Two of these face each other in a 63 mm bore and turn a pinion between them, so 6,000 a year are needed. Measure from the point where the pinion's axis crosses the bore's. The pinion has 16 teeth of module 1.5, shifted by +0.3, on a 12 mm pitch radius, and they are 34 mm wide. Each piston moves 18.85 mm outward and back, driven by air at up to 8 bar on either side: 2,490 N along the bore, and about 910 N pushing the rack off the pinion. The head carries a 57 x 3.5 mm O-ring and an acetal guide ring 4.4 mm wide, 60 mm inside. An acetal pad 18 mm long, running on the bore, backs up the rack. The end cap's ribs begin 72.5 mm out.

At this number I die cast head and rack in one piece of A380, teeth included, and turn only the two ring grooves. A hub of 32 mm on the outer face gives the lathe a grip; it ends 48 mm out with the piston drawn in and 66.9 mm at full stroke, clear of the cap.

The force runs from the head into one side of the bore, so the rack wants to bend. It has 4.7 mm of plate under the tooth roots, a spine and two 4.5 mm ribs, which just fit the round bore. Tooth roots have 0.8 mm radii, and a 4 mm blend joins rack to head. Three ribs tie the hub to the rim behind it. A notch in the spine locates the pad.

The cast tooth roots are still the weak spot: I estimate no spare fatigue margin at 8 bar, so they need a cycling test.

The part in FreeCAD (millimetres):

```python
"""Piston."""

import FreeCAD as App
import Part
from FreeCAD import Vector
from math import pi, radians, tan

MODULE, TEETH, SHIFT, BACKLASH, GEAR_W = 1.5, 16, 0.3, 0.1, 34
PITCH_R = MODULE * TEETH / 2
RACK_TIP = PITCH_R + (SHIFT - 1) * MODULE
PISTON_D, HEAD_X, HEAD_L, RACK_END, RACK_BACK, SPINE_W = 62.6, 26, 13, -23.4, 19, 6
RACK_RIB_Z, RACK_RIB_W, RACK_RIB_CREST = 10.5, 4.5, 27.5  # a rib on each side of the spine stiffens the rack under its teeth
PISTON_SEAL, GUIDE_GROOVE = (57.2, 27.3, 4.5), (60, 33.2, 4.6)  # groove diameter, start and width
CHUCK_D, CHUCK_L, HUB_BLEND = 32, 9, 2.5  # the piston's hub, and its blend into the head's ribs
RACK_BLEND, RACK_RELIEF, ROOT_R = 4, 2, 0.8  # the rack is relieved behind its last tooth and blends into the head
HEAD_POCKET_D, HEAD_RIBS, HEAD_RIB_FAN, HEAD_RIB_W = 52, 3, 70, 3.5  # ribs tie the hub to the rim behind the rack
SHOE_X, SHOE_L, SHOE_FLOOR = -10, 18, 28.5


def polygon(points):
    """A flat face in the XY plane through the (x, y) points."""
    corners = [Vector(x, y, 0) for x, y in points]
    return Part.Face(Part.makePolygon(corners + corners[:1]))


def turn(rows):
    """Revolves an outline of (diameter, length) rows about the X axis."""
    outline = [(x, d / 2) for d, x in rows]
    return polygon(outline).revolve(Vector(0, 0, 0), Vector(1, 0, 0), 360)


def groove(d, start, width, outside):
    return turn([(d, start), (outside + 1, start), (outside + 1, start + width), (d, start + width)])


def rounded_outline(face, radius, chosen=lambda corner: True):
    """The outline of a face in the XY plane, with its chosen corners rounded."""
    block = face.extrude(Vector(0, 0, 1))
    edges = [e for e in block.Edges if e.BoundBox.ZLength > 0.5 and chosen(e.CenterOfMass)]
    block = block.makeFillet(radius, edges)
    return min(block.Faces, key=lambda f: f.CenterOfMass.z).OuterWire


def rack_section(x):
    """The toothed plate, its spine and its two ribs, which thicken toward the head."""
    grown = (x - RACK_END) * tan(radians(0.8))
    w, back, spine, crest = GEAR_W / 2 + grown, RACK_BACK + grown, SPINE_W / 2 - 0.7 + grown, 30 + grown
    outer, inner, top = RACK_RIB_Z + RACK_RIB_W / 2 + grown, RACK_RIB_Z - RACK_RIB_W / 2 - grown, RACK_RIB_CREST + grown
    half = [(-RACK_TIP, w), (-back, w), (-back, outer), (-top, outer), (-top, inner), (-back, inner), (-back, spine), (-crest, spine)]
    outline = half + [(y, -z) for y, z in half[::-1]]
    section = rounded_outline(polygon(outline), 1, lambda corner: corner.x < -RACK_TIP - 0.01)
    return section.translated(Vector(0, 0, x))


def pocket_outlines(hub, inset):
    """The outlines of the pockets between the head's ribs, drawn in by the inset."""
    ring = Part.Face(Part.Wire(Part.makeCircle(HEAD_POCKET_D / 2 - inset)))
    ring = ring.cut(Part.Face(Part.Wire(Part.makeCircle(hub / 2 + inset))))
    rib_w = HEAD_RIB_W + 2 * inset
    for k in range(HEAD_RIBS):
        angle = -HEAD_RIB_FAN / 2 + k * HEAD_RIB_FAN / (HEAD_RIBS - 1)
        rib = Part.makePlane(hub, rib_w, Vector(0, -rib_w / 2, 0))
        ring = ring.cut(rib.rotated(Vector(0, 0, 0), Vector(0, 0, 1), angle))
    faces = sorted(ring.Faces, key=lambda f: f.CenterOfMass.y)
    return [rounded_outline(face, 2 - inset) for face in faces]


def piston_casting():
    """The right piston about the middle of the bore, drawn in; its rack lies in front of the pinion."""
    end, floor, flank, hub = HEAD_X + HEAD_L, HEAD_X + 4.5, tan(radians(20)), CHUCK_D + 0.6
    part = turn([(0, HEAD_X), (PISTON_D, HEAD_X), (PISTON_D, end), (hub, end), (CHUCK_D, end + CHUCK_L), (25, end + CHUCK_L), (23, floor + 1), (21, floor), (0, floor)])
    hub_edges = [e for e in part.Edges if isinstance(e.Curve, Part.Circle) and abs(e.Curve.Radius - hub / 2) < 0.01]
    part = part.makeFillet(HUB_BLEND, hub_edges)

    # pockets between the ribs, drafted 3 degrees toward their floors
    depth = end + HUB_BLEND - floor
    mouths = pocket_outlines(hub, 0)
    bottoms = pocket_outlines(hub, depth * tan(radians(3)))
    mouth_plane = App.Placement(
        Vector(end + HUB_BLEND, 0, 0),
        App.Rotation(Vector(0, -1, 0), Vector(0, 0, 1), Vector(-1, 0, 0)),
    )
    for mouth, bottom in zip(mouths, bottoms):
        pocket = Part.makeLoft([mouth, bottom.translated(Vector(0, 0, depth))], True)
        pocket.Placement = mouth_plane
        pocket_floor = min(pocket.Faces, key=lambda f: f.CenterOfMass.x)
        part = part.cut(pocket.makeFillet(1, pocket_floor.Edges))

    rack = Part.makeLoft([rack_section(RACK_END), rack_section(HEAD_X)], True)
    rack.Placement = App.Placement(
        Vector(0, 0, 0),
        App.Rotation(Vector(0, 1, 0), Vector(0, 0, 1), Vector(1, 0, 0)),
    )
    relief = Part.makeBox(
        HEAD_X, 2 * RACK_RELIEF, 2 * GEAR_W, Vector(2 * pi * MODULE, -RACK_TIP - RACK_RELIEF, -GEAR_W)
    )
    part = part.fuse(rack.cut(relief))
    corner = Vector(HEAD_X, -RACK_TIP - RACK_RELIEF, 0)
    blend_edge = min(part.Edges, key=lambda e: (e.CenterOfMass - corner).Length)
    part = part.makeFillet(RACK_BLEND, [blend_edge])

    mouth, deep = pi * MODULE / 4 + MODULE * flank + BACKLASH, 2.25 * MODULE
    gap_outline = rounded_outline(
        polygon([(-mouth, 0), (deep * flank - mouth, -deep), (mouth - deep * flank, -deep), (mouth, 0)]),
        ROOT_R,
        lambda corner: corner.y < -deep + 0.01,
    )
    gap = Part.Face(gap_outline).extrude(Vector(0, 0, 2 * GEAR_W))
    for k in range(-5, 3):
        part = part.cut(gap.translated(Vector(k * pi * MODULE, -RACK_TIP, -GEAR_W)))

    # notch for the guide pad
    notch = polygon([(-SHOE_L / 2 - 0.1, 0), (-SHOE_L / 2 - 0.4, -4), (SHOE_L / 2 + 0.4, -4), (SHOE_L / 2 + 0.1, 0)])
    notch = notch.extrude(Vector(0, 0, 2 * SPINE_W)).translated(Vector(SHOE_X, -SHOE_FLOOR, -SPINE_W))
    return part.cut(notch)


part = piston_casting()
for size in (PISTON_SEAL, GUIDE_GROOVE):
    part = part.cut(groove(*size, PISTON_D))

result = part
Part.show(result)
```
